The tilting inner part of a ball camera carries lens and tilt motor and closes the dome's slot against drips. Sizes count from the ball's centre, x along the tilt axis. The dome's slot rim leaves a 45.6 mm radius, elsewhere 47.5; the slot runs from 11° below level to 92° up, and the lens tilts from −5 to 85°. Yoke arms stand at x 25.5 and −29.5. The motor's face lies at x 19, its shaft keyed in the near arm, its ears 31 mm apart and 7.5 mm off the shaft. A 5 mm pivot enters from x −25.3. The camera board's face stands 24 mm forward of the centre, its screws 28 mm apart at lens height, with a 14 mm lens reaching 42.5 mm forward. A 21.8 × 1 mm window and a 2 mm light pipe, 14.5 mm below it, complete the front. A loose shutter on the pivot, out to 42.6 mm radius, needs a driver. Sixty a year.

The eye must fill the slot and still turn, so it is a slice of a 45 mm radius ball, 50 mm wide: 0.6 mm inside the slot's rim and 0.5 mm from the near arm. It spans from 60° below the lens to 118° above. That covers the whole slot at low tilt; looking up, it uncovers the foot, which the shutter closes. A small lug inside one cheek picks the shutter up.

Such a hollow shape with bosses inside would need a costly mould, so it is printed from nylon powder and painted. The shell is 2 mm thick and the cheeks 2.5, light for a small motor.

One cheek is built inward to x 19 as the motor's seat. The other has a 5.3 mm pivot hole and an opening for a screwdriver to one of the motor's screws.

In front, a 22 mm recess takes the window, and two posts carry the camera board.

Drips that pass the slot run back over the ball. A dam on the rear edge, out to 46.8 mm radius, turns them to the cheeks, past the motors.

CAD program (FreeCAD, mm):

```python
"""Camera eye. A slice of a ball between two cheeks. The lens looks along -y, through a window.
A dam along its rear edge turns what drips through the slot aside, to the cheeks and past the motors."""

import math
import FreeCAD as App
import Part
from FreeCAD import Vector

ORIGIN = Vector(0, 0, 0)
RIGHT = Vector(1, 0, 0)
FRONT = Vector(0, -1, 0)
SIDES = (1, -1)
EYE_R = 45
EYE_X = 25
EYE_SPAN = (-60, 118)
WINDOW_D = 22
WINDOW_Y = -42.6
STATUS_D = 2
STATUS_Z = -14.5
SHUTTER_X = 22.2
SHUTTER_T = 2.5
EYE_DAM_R, EYE_DAM_SPAN = 46.8, 3
EYE_LUG_R, EYE_LUG_SPAN = (9, 14), (58, 70)  # picks up the shutter
TILT_FACE_X = 19
STEPPER_OFFSET = 7.5
STEPPER_EARS = 15.5
MODULE_Y, MODULE_SCREW = -24, 14


def polar(r, angle):
    return r * math.cos(math.radians(angle)), r * math.sin(math.radians(angle))


def pins(d, length, axis, *starts):
    """Cylinders from points along an axis."""
    return [Part.makeCylinder(d / 2, length, Vector(*p), axis) for p in starts]


def line(a, b):
    return Part.LineSegment(a, b).toShape()


def arc(a, b, c):
    return Part.Arc(a, b, c).toShape()


def sector(radii, start, end, x):
    """A piece of a ring between two angles, across the x axis."""
    inner, outer = ([Vector(x, *polar(r, a)) for a in (start, (start + end) / 2, end)] for r in radii)
    return Part.Face(Part.Wire([
        arc(*inner),
        line(inner[2], outer[2]),
        arc(*outer),
        line(outer[0], inner[0]),
    ]))


def bow(r, x):
    """Three points of an arc around the origin, from -x to x."""
    edge = math.sqrt(r * r - x * x)
    return Vector(-x, edge, 0), Vector(0, r, 0), Vector(x, edge, 0)


def revolved(edges, span):
    """A profile turned around the x axis, starting at the rear edge."""
    face = Part.Face(Part.Wire(edges))
    face.rotate(ORIGIN, RIGHT, 180 - EYE_SPAN[1])
    return face.revolve(ORIGIN, RIGHT, span)


PIVOT_D = (8, 5)
TILT_EARS = [(e * STEPPER_EARS, STEPPER_OFFSET) for e in SIDES]
MODULE_SCREWS = [(s * MODULE_SCREW, 0) for s in SIDES]

outer = bow(EYE_R, EYE_X)
inner = bow(EYE_R - 2, EYE_X - 2.5)
feet = [Vector(x, 3, 0) for x in (-EYE_X, -EYE_X + 2.5, EYE_X - 2.5, EYE_X)]
shell = revolved([
    arc(*outer),
    line(outer[2], feet[3]),
    line(feet[3], feet[2]),
    line(feet[2], inner[2]),
    arc(*inner),
    line(inner[0], feet[1]),
    line(feet[1], feet[0]),
    line(feet[0], outer[0]),
], EYE_SPAN[1] - EYE_SPAN[0])

outer = bow(EYE_DAM_R, EYE_X)
inner = bow(EYE_R - 1, EYE_X)
dam = revolved([
    arc(*outer),
    line(outer[2], inner[2]),
    arc(*inner),
    line(inner[0], outer[0]),
], EYE_DAM_SPAN)

lug = sector(EYE_LUG_R, *[180 - angle for angle in EYE_LUG_SPAN[::-1]], -EYE_X)
lug = lug.extrude(Vector(EYE_X - SHUTTER_X + SHUTTER_T, 0, 0))

low, high = STEPPER_OFFSET - 4, STEPPER_OFFSET + 4
ears = Part.Face(Part.Wire([
    line(Vector(TILT_FACE_X, -STEPPER_EARS, low), Vector(TILT_FACE_X, STEPPER_EARS, low)),
    arc(Vector(TILT_FACE_X, STEPPER_EARS, low),
        Vector(TILT_FACE_X, STEPPER_EARS + 4, STEPPER_OFFSET),
        Vector(TILT_FACE_X, STEPPER_EARS, high)),
    line(Vector(TILT_FACE_X, STEPPER_EARS, high), Vector(TILT_FACE_X, -STEPPER_EARS, high)),
    arc(Vector(TILT_FACE_X, -STEPPER_EARS, high),
        Vector(TILT_FACE_X, -STEPPER_EARS - 4, STEPPER_OFFSET),
        Vector(TILT_FACE_X, -STEPPER_EARS, low)),
])).extrude(Vector(EYE_X - TILT_FACE_X, 0, 0))

eye = shell.multiFuse(
    [dam, lug, ears]
    + pins(5.5, 17.5, FRONT, *[(x, MODULE_Y, z) for x, z in MODULE_SCREWS])
    + pins(25, 1.7, FRONT, (0, 3.7 - EYE_R, 0))
    + pins(14, 2.5, RIGHT, (-EYE_X, 0, 0))
    + pins(15, EYE_X - TILT_FACE_X, RIGHT, (TILT_FACE_X, 0, 0))
).removeSplitter()

holes = (
    pins(9.4, EYE_X - TILT_FACE_X, RIGHT, (TILT_FACE_X, 0, 0))
    + pins(1.8, EYE_X - TILT_FACE_X, RIGHT, *[(TILT_FACE_X, y, z) for y, z in TILT_EARS])
    + pins(PIVOT_D[1] + 0.3, 2.5, RIGHT, (-EYE_X, 0, 0))
    + pins(7, 2.5, RIGHT, (-EYE_X, *TILT_EARS[1]))  # for the screwdriver
    + pins(1.8, 7, FRONT, *[(x, MODULE_Y, z) for x, z in MODULE_SCREWS])
    + pins(14.6, EYE_R, FRONT, (0, 0, 0))
    + pins(WINDOW_D, 2, FRONT, (0, WINDOW_Y, 0))
    + pins(STATUS_D, EYE_R, FRONT, (0, 0, STATUS_Z))
)
for hole in holes:
    eye = eye.cut(hole)

result = eye.removeSplitter()
Part.show(result)
```
